- Floor, rear and roof of a lamp housing, between two frame plates 478 mm apart. Points are (rearward, up) in mm from the floor's front edge.
- Outer profile: (0,0), (144,0), (189,23), (189,275), (125,308), (6,253). The side panels' corners are rounded to 12 mm.
- Four cross bars, 20 mm square, centred at (102,12), (177,149), (139,287), (35,253). Each has M4 threads 120 mm either side of the middle.
- Light unit, 2.6 kg, on the rear wall: four M4, 160 × 60 mm, centred 211 mm up.
- Two 80 mm fans blow down through the floor, 46 mm back and 150 mm either side; holes 71.5 mm square.
- Drain fitting M12 in the floor, 126 mm back, 110 mm right. M4 earth stud on the rear wall, 93 mm up, 150 mm left.
- Hands wipe it daily. Yearly need: 200.

One strip of sheet can form floor, rear and roof, so no seam lies between them. It is 2 mm steel DC01, laser cut flat with every hole, then bent four times. Bare, it would rust under the daily wiping, so it is painted all over once the earth stud is pressed in, with the stud's thread masked.

The bends have 10 mm inside radius, so 12 mm outside, and follow the side panels' corners. They need a radius punch. The strip is 477 mm wide and leaves 0.5 mm to each frame plate.

Each fan blows through thirteen slots cut to a 76 mm circle. They are 3 mm wide at 5.5 mm pitch, so 2.5 mm of sheet stays between them. They open about 2,400 mm², a little over half of that circle, and keep fingers out.

Eight 4.5 mm holes take the screws into the bars. The edges of outline and slots are broken by 0.3 mm on both faces, since hands reach them. That is done on the flat blank, because the bent wrap no longer lies flat.

The part in CadQuery (millimetres):

```python
"""Lamp box wrap. x points forward, y left and z up; the floor's front edge lies at x = -279, z = 507."""

import math
import cadquery as cq

FRAME_Y = 243
FRAME_SHEET = 4
BAR_HOLE_Y = 120
PANEL_SHEET = 2
PANEL_HALF = FRAME_Y - FRAME_SHEET - 0.5
LAMP_BOX = [(-285, 760), (-404, 815), (-468, 782), (-468, 530), (-423, 507), (-279, 507)]
DRAIN_Y = -110
OUTLET_X = -405
LAMP_BEND, LAMP_BARS = 10, [(0, 26), (1, 22), (2, 126), (4, 42)]  # each bar: which side of the box, how far along it
VENT_WIDTH = 3
FAN_AT = (-325, 150)
FAN_HOLES = 71.5
GRILLE = (76, 5.5)
LIGHT_ENGINE_Z = 718
PANEL_EARTH_Y = 150
WRAP_EARTH_Z = 600
CLEARANCE = {4: 4.5}  # ISO 273
EDGE_BREAK = 0.3  # on the cut edges that a hand meets

SIDES = (-1, 1)


def strip(path, thick, radius, half):
    """A bent sheet: path is one face, the metal lies to its left, radius is that of the inside of the bends."""
    points = [cq.Vector(*point) for point in path]
    ways = [(b - a).normalized() for a, b in zip(points, points[1:])]
    lefts = [cq.Vector(-way.y, way.x) for way in ways]
    back = [points[0] + lefts[0] * thick]
    for corner, a, b in zip(points[1:], lefts, lefts[1:]):
        back.append(corner + (a + b) * (thick / (1 + a.dot(b))))
    back.append(points[-1] + lefts[-1] * thick)
    back = [(point.x, point.y) for point in back]

    sheet = cq.Workplane("XZ").polyline(path + back[::-1]).close().extrude(half, both=True)
    for face, bend in ((back, radius), (path, radius + thick)):
        for x, z in face[1:-1]:
            sheet = sheet.edges(cq.selectors.NearestToPointSelector((x, 0, z))).fillet(bend)
    return sheet


def drilled(plane, places, d):
    """Round holes through the sheet at places on a workplane that lies on its outer face."""
    return plane.pushPoints(places).circle(d / 2).extrude(2 * PANEL_SHEET, both=True)


def on_side(path, k, along):
    """A workplane on side k of an outline in x and z that runs anticlockwise, its x along y and its normal pointing out."""
    (x0, z0), (x1, z1) = path[k], path[k + 1]
    length = math.hypot(x1 - x0, z1 - z0)
    dx, dz = (x1 - x0) / length, (z1 - z0) / length
    return cq.Workplane(cq.Plane(origin=(x0 + along * dx, 0, z0 + along * dz), xDir=(0, 1, 0), normal=(dz, 0, -dx)))


floor = cq.Workplane("XY", origin=(0, 0, LAMP_BOX[-1][1]))
rear = cq.Workplane("YZ", origin=(LAMP_BOX[2][0], 0, 0))
FANS = [(FAN_AT[0], side * FAN_AT[1]) for side in SIDES]
FAN_CORNERS = [(x + a * FAN_HOLES / 2, y + b * FAN_HOLES / 2) for x, y in FANS for a in SIDES for b in SIDES]
LIGHT_ENGINE_HOLES = [(a * 160 / 2, LIGHT_ENGINE_Z + b * 60 / 2) for a in SIDES for b in SIDES]

wrap = strip(LAMP_BOX, PANEL_SHEET, LAMP_BEND, PANEL_HALF)

# fan grilles
for across in (GRILLE[1] * k for k in range(-6, 7)):
    length = round(math.sqrt(GRILLE[0] ** 2 - 4 * across ** 2))
    slots = floor.pushPoints([(x, y + across) for x, y in FANS]).slot2D(length, VENT_WIDTH)
    wrap = wrap.cut(slots.extrude(2 * PANEL_SHEET, both=True))


def is_cut_edge(edge):
    """Whether an edge is a long one of the sheet's rim or of a slot, not a corner across the sheet or a bend line."""
    across_sheet = edge.Length() < PANEL_SHEET + EDGE_BREAK
    full_width = edge.Length() > 1.5 * PANEL_HALF
    at_front = edge.Center().x > LAMP_BOX[0][0] - PANEL_SHEET
    return not across_sheet and (at_front or not full_width)


wrap = wrap.edges().filter(is_cut_edge).chamfer(EDGE_BREAK)

# screws, earth stud and drain outlet
for k, along in LAMP_BARS:
    wrap = wrap.cut(drilled(on_side(LAMP_BOX, k, along), [(side * BAR_HOLE_Y, 0) for side in SIDES], CLEARANCE[4]))
wrap = wrap.cut(drilled(rear, LIGHT_ENGINE_HOLES, CLEARANCE[4]))
wrap = wrap.cut(drilled(floor, FAN_CORNERS, CLEARANCE[4]))
wrap = wrap.cut(drilled(rear, [(PANEL_EARTH_Y, WRAP_EARTH_Z)], 4))
wrap = wrap.cut(drilled(floor, [(OUTLET_X, DRAIN_Y)], 12.2))

result = wrap
```
